This frame holds a pump tube over a rotor, swings open 60° on one rod and then lifts off for loading; it works between panels 13 mm apart and is wiped with ethanol. From the rotor's axis, 6 mm rods lie at x ±45, y -10; a post on the rear panel, beside the left rod and beyond x -47.8, stops the swing; the frame carries a pressure bed on a 2 mm pin at (-35, 12), whose nose at (25, 32) needs a stop below it, a vertical M6 thumbscrew at x 17.5 with a 7 mm insert and a 7.8 mm spring, and a latch on a 2 mm pin at (45, 42.5), which grips the right rod, has a tab that passes out on the right with its top at y 22.5, and is pushed by a 4 mm spring at x 38.5 ending at y 52.5. The tube, up to 4.8 mm across, crosses at y 3 and has 8 mm soft stops whose inner faces sit at x ±49; it pushes the bed up with 60 N, 30 N to each rod, and 2,000 frames are made a year.

The frame sets the squeeze, so it must be stiff and keep its shape in ethanol: glass-filled PPS, injection moulded. It is 12 mm thick, 0.5 mm clear of each panel. Pockets 9 mm deep leave a 3 mm web and even out the walls.

The left leg ends in a hook that reaches under its rod, 2.3 mm past the centre, and takes 30 N upward. The hook is 9 mm deep and its leg 11.7 mm wide, because a push on the fully open frame prises the hook open. The right leg has a notch 6.15 mm wide that locates on the other rod, with 0.5 mm left above for the latch to snap in.

A ledge under the bed's nose catches the bed when no tube is loaded. Slots 5 mm wide pass the tube; beside the bed's arm the left one narrows to 4.6 mm, which nips a 4.8 mm tube slightly. At the sides they widen to 7.2 mm channels, which grip the 8 mm stops.

The model, in build123d:

```python
"""Cartridge. The left hook turns on its rod, and the notch in the right leg locates the cartridge on the other."""

from math import radians, tan
from build123d import *

LOW = (Align.CENTER, Align.CENTER, Align.MIN)
CUT, SIDES, DRAFT = Mode.SUBTRACT, (-1, 1), 1
AFT = (0, 1, 0)
RIGHT = (1, 0, 0)
ROD_D = 6
ROD_X = 45
ROD_V = -10
TUBE_V = 3
CART_X, CART_TOP, CART_HALF, RIM, FORK = 52, 55, 6, 2.5, 4.2
STOP_D = 8
STOP_X = 49
TUBE_SLOT = 5
STOP_SLOT = STOP_D - 0.8
BED_PIN, LATCH_PIN, PIN_D = (-35, 12), (ROD_X, 42.5), 2
BED_NOSE = (25, 32)
BED_DROP = 2.6
THUMB_X = 17.5
PAD_V = 35
THUMB_L = 27.5
DRAG_D = 7.8
DRAG_L = 10
DRAG_V = PAD_V + THUMB_L - DRAG_L
LEG_X = 39.8
LEG_END = -23
TAB = (61.5, 22.5)
HOOK_FLARE = 7
HOOK_X = -47.3
HOOK_BACK, HOOK_END = -30, -22  # the hook is 9 deep and its leg 11.7 wide, as a push against the swing stop prises the hook open
SPRING_V = 42.5
SPRING_L = 10


def taper(d, start, end, at=(0, 0), draft=DRAFT):
    """A pin or boss along z, d across at start, that grows by the draft toward end."""
    line = Plane((*at, start), z_dir=(0, 0, end - start))
    return Solid.make_cone(d / 2, d / 2 + abs(end - start) * tan(radians(draft)), abs(end - start), line)


def rod(d, start, end, at=(0, 0)):
    return Solid.make_cylinder(d / 2, abs(end - start), Plane((*at, min(start, end))))


def round_corners(sketch, corners):
    """Rounds the corners (x, y, radius) of the sketch that is being drawn."""
    for x, y, radius in corners:
        fillet(sketch.vertices().sort_by_distance((x, y, 0))[0], radius)


def outline(points):
    """A face through points (x, y), or (x, y, corner radius)."""
    with BuildSketch() as sketch:
        Polygon(*[p[:2] for p in points], align=None)
        round_corners(sketch, [p for p in points if len(p) == 3])
    face = sketch.face()
    return face if face.normal_at().Z > 0 else -face


def fork(x0, x1, top, width=FORK):
    """The slot between the cheeks of the cartridge or latch, open downward."""
    with BuildPart() as slot:
        with BuildSketch(Plane.XZ.offset(-top)), Locations(((x0 + x1) / 2, 0)):
            Rectangle(x1 - x0, width)
        extrude(amount=top + 40, taper=-0.6)
    return slot.part


def cartridge_slots():
    """What is open in the cartridge from below and from above."""
    x, up, seat = CART_X + 2, Plane((0, CART_TOP, 0), RIGHT, AFT), DRAG_V - CART_TOP
    with BuildPart() as below:
        add([fork(-x, -40, TUBE_V + TUBE_SLOT / 2, TUBE_SLOT), fork(-41.5, -29, 22.5)])  # for the tube and the bed
        add([fork(35.8, CART_X - RIM, SPRING_V + SPRING_L), fork(46, x, TAB[1] + 0.5, TUBE_SLOT - 0.4)])  # for the latch, its tab and the tube
        add([fork(*sorted((s * (STOP_X + 0.05), s * x)), TUBE_V + STOP_D / 2, STOP_SLOT) for s in SIDES])  # for the stops
        add(fork(47, x, ROD_V + 2, STOP_D))
    with BuildPart() as above:
        add([up * taper(DRAG_D + 0.4, seat, 30, (THUMB_X, 0)), up * rod(7, seat - 10, seat, (THUMB_X, 0)), up * taper(6.4, -19, seat - 10, (THUMB_X, 0)), up * taper(7.5, -1, 30)])
        with Locations(up.offset(-RIM - 0.1)), Locations((47, 0)):
            Box(1.2, 4, 30, align=LOW)
    return below.part, above.part


def cartridge_pockets():
    x, top = CART_X, CART_TOP
    pocket = [(RIM - x, top - RIM, 3), (RIM - x, 9.5, 1), (-44, 9.5, 1), (-44, 25, 3), (-32.5, 25, 1), (-32.5, 38, 4), (0, 45, 92), (33.3, 39.4, 1), (33.3, top - RIM, 1)]
    with BuildPart() as pockets:
        for points, deep in ((pocket, 9), ([(44.5, 10, 1), (48, 10, 1), (48, 36, 0.5), (44.5, 36, 0.5)], 1.2)):
            extrude(Pos(0, 0, CART_HALF) * outline(points), amount=-deep, taper=DRAFT)
        post = outline([(THUMB_X - 5.6, -4), (THUMB_X + 5.6, -4), (THUMB_X + 5.3, 5.3, 5), (THUMB_X - 5.3, 5.3, 5)])  # holds the thumbscrew's insert
        extrude(Plane.XZ.offset(-top) * post, amount=25, mode=CUT)
    return pockets.part


seat, x, top = ROD_D / 2 + 0.1, CART_X, CART_TOP
lip = lambda at: ROD_V - seat + 0.05 + (at + ROD_X) * tan(radians(HOOK_FLARE))
back, ledge = seat + 0.2 - ROD_X, BED_PIN[1] + (Vector(BED_NOSE) - Vector(BED_PIN)).rotate(Axis.Z, -BED_DROP).Y
hook = [(-x, ROD_V + seat), (back, ROD_V + seat, seat - 0.3), (back, lip(back), seat - 0.3), (HOOK_X, lip(HOOK_X)), (HOOK_X, HOOK_END, 2), (HOOK_BACK, HOOK_END, 10)]
arch = [(HOOK_BACK, 36, 2), (0, 42.5, 90), (26.5, 38, 0.8)]
keeper = [(26.5, ledge, 0.4), (23.6, ledge), (23.6, ledge - 3, 1), (29.5, ledge - 3, 2), (29.5, 36.5, 2), (LEG_X, 36.5, 2)]  # under the bed's nose
left, right, roof = ROD_X - seat + 0.05, ROD_X + seat, ROD_V + seat + 0.4
leg = [(LEG_X, -11.8, 0.8), (left - 0.6, -11.8), (left, -10.4), (left, roof, 2.5), (right, roof, 2.5), (right, -16), (right + 1, LEG_END, 1), (x, LEG_END, 1.5)]
with BuildPart() as frame:
    extrude(Pos(0, 0, CART_HALF) * outline([(-x, top, 5), *hook, *arch, *keeper, *leg, (x, top, 5)]), amount=-2 * CART_HALF, taper=DRAFT)
    add([cartridge_pockets(), *cartridge_slots()], mode=CUT)
    add([rod(PIN_D - 0.02, -CART_HALF, CART_HALF, at) for at in (BED_PIN, LATCH_PIN)], mode=CUT)

result = frame.part
```
